A router's base stands on rectangular steel cross tubes, 180 wide and 350 high outside, with 12 mm walls and 12 mm inside corner radii. This part stands upright across the inside of such a tube, 692 mm from the machine's middle. There a long beam, whose outer face is at 690, rests on the tube, while the levelling screw pushes up at 775. It must keep the tube's section square while about 12 kN passes from beam to foot. 300 are needed a year.

The tube can fail here by its walls leaning over or its top denting, so it needs a full cross wall and no more than that. A flat S235 plate welds to the tube and is laser cut in one pass.

The tube's inside is 156 x 326. I cut the plate to 152 x 322, which leaves 2 mm a side, and a fillet weld all round closes the gap. With 0.2 mm a side, a plate of 155.6 x 325.6 would be too tight: rolled tube may be about 1% off its outside size, 1.8 mm on the width and 3.5 mm on the height, so the inside can be 1.4 mm narrower and 3.1 mm lower than that plate, which then won't slide in from the open end. The smallest inside, 154.2 x 322.5, still takes the 152 x 322 plate. The corners follow the tube's 12 mm radius.

At 8 mm thick the plate has 152 x 8 = 1,216 mm² across its width. If it took all 12 kN it would see about 10 MPa. It has no hole, so it also shuts this end of the tube against dust.

The part in build123d (millimetres):

```python
"""Foot web. The origin is the plate's own middle; y runs along the tube and z up."""

import math
from build123d import *

X, Y, Z = Vector(1, 0, 0), Vector(0, 1, 0), Vector(0, 0, 1)


def about(middle, width):
    """Both ends of a width, or a pair of holes."""
    return (middle - width / 2, middle + width / 2)


WELD_GAP = 2  # a side, so that the plate still slides into a tube rolled 1% small
CROSS_W, CROSS_H = 180, 350
BASE_WALL = 12
WEB_T = 8


def corners(points, closed):
    """Lines and arcs through points (u, v), or (u, v, radius) at a rounded corner."""
    spots, stops, edges = [Vector(*p[:2]) for p in points], [], []
    for k, (point, spot) in enumerate(zip(points, spots)):
        if len(point) == 2:
            stops.append((spot,))
            continue
        back, ahead = (spots[k - 1] - spot).normalized(), (spots[(k + 1) % len(spots)] - spot).normalized()
        half = math.acos(back.dot(ahead)) / 2
        leg = point[2] / math.tan(half)
        stops.append((spot + back * leg, spot + (back + ahead).normalized() * point[2] * (1 / math.sin(half) - 1), spot + ahead * leg))
    for k, stop in enumerate(stops):
        if len(stop) == 3:
            edges.append(Edge.make_three_point_arc(*stop))
        following = stops[(k + 1) % len(stops)][0]
        if (closed or k + 1 < len(stops)) and (following - stop[-1]).length > 1e-6:
            edges.append(Edge.make_line(stop[-1], following))
    return Wire(edges)


def outline(*points):
    with BuildSketch(mode=Mode.PRIVATE) as sketch:
        add(Face(corners(points, True)))
    return sketch.sketch


def oblong(u, v, radius=0):
    return outline(*[(a, b, radius) if radius else (a, b) for a, b in ((u[0], v[0]), (u[1], v[0]), (u[1], v[1]), (u[0], v[1]))])


def prism(sketch, axis, span, mode=Mode.ADD):
    """Extrudes a sketch along x (drawn in y, z), y (drawn in x, z) or z (drawn in x, y)."""
    plane, way = {"x": (Plane.YZ, X), "y": (Plane.XZ, Y), "z": (Plane.XY, Z)}[axis]
    extrude(sketch.moved(Pos(way * min(span)) * plane.location), max(span) - min(span), dir=way, mode=mode)


def foot_web():
    inset = 2 * (BASE_WALL + WELD_GAP)
    prism(oblong(about(0, CROSS_W - inset), about(0, CROSS_H - inset), BASE_WALL), "y", about(0, WEB_T))


with BuildPart() as piece:
    foot_web()

result = piece.part
```
